A controller for a drawing robot needs one small key that steps back through its menus.

- Datum: the centre of the key's opening, and the inner side of the case face. The face is 1.8 mm thick.
- Opening: 16.5 x 6.5 mm, its two lower corners cut off at 45 degrees by about 2.5 mm.
- Switch: centred behind the opening, its tip 3.6 mm behind the datum. It needs 1.6 N and 0.25 mm, and pushes the key back.
- The key must be felt above the face, must not rest on its switch, and must not fall out through the front. It is dropped in from behind before the case is closed.
- Other keys leave 2 mm free round the opening, behind the face. A wall of the case stands 1.55 mm to the left of the opening, from 2 mm behind the datum on.
- Used by bare fingers indoors; one a year.

With the case closed, the key is trapped between face and switch, so it needs no fastening. A flange of 18.4 x 8.4 mm and 1 mm thickness lies behind the face. It overlaps the opening by about 1 mm on every side and stays inside the 2 mm that are free. On its way in it passes the wall on the left by 0.6 mm.

The body is 16 x 6 mm with the same cut corners, 0.25 mm clear all round. That lets a sintered part slide without being filed. It is 3 mm high, so it stands 1.2 mm proud of the face.

Behind the flange a round foot, 2.8 mm across and 2.1 mm long, ends 0.5 mm short of the switch, which so carries no load at rest.

For one piece, sintered PA12 is the obvious choice. It is built face up.

CAD program (CadQuery, mm):

```python
"""Back key, face up. Its flange stands on z = 0; the datum, the inner side of the case face, is at z = 1."""

import cadquery as cq

BRICK_D = 40
BRICK_WALL = 1.8
BRICK_SEAM = 22.6
BACK_KEY = (16, 6)
BACK_KEY_BEVEL = 2.5
KEY_FLANGE = 1
KEY_PROUD = 1.2
KEY_TRAVEL = 0.5
KEY_SWITCH_H = 12
UP = (True, True, False)

FACE_INSIDE = BRICK_D - BRICK_WALL
SWITCH_TOP = BRICK_SEAM + KEY_SWITCH_H
KEY_AT = FACE_INSIDE - KEY_FLANGE

KEY_H = BRICK_D + KEY_PROUD - KEY_AT - KEY_FLANGE
KEY_NUB = KEY_AT - SWITCH_TOP - KEY_TRAVEL


def make_back_key():
    flange = cq.Workplane("XY").box(
        BACK_KEY[0] + 2.4, BACK_KEY[1] + 2.4, KEY_FLANGE, centered=UP
    )
    cap = (
        cq.Workplane("XY")
        .workplane(offset=KEY_FLANGE)
        .rect(*BACK_KEY)
        .extrude(KEY_H)
        .edges("|Z and <Y")
        .chamfer(BACK_KEY_BEVEL)
    )
    nub = cq.Workplane("XY").circle(1.4).extrude(-KEY_NUB)
    return flange.union(cap).union(nub)


result = make_back_key()
```
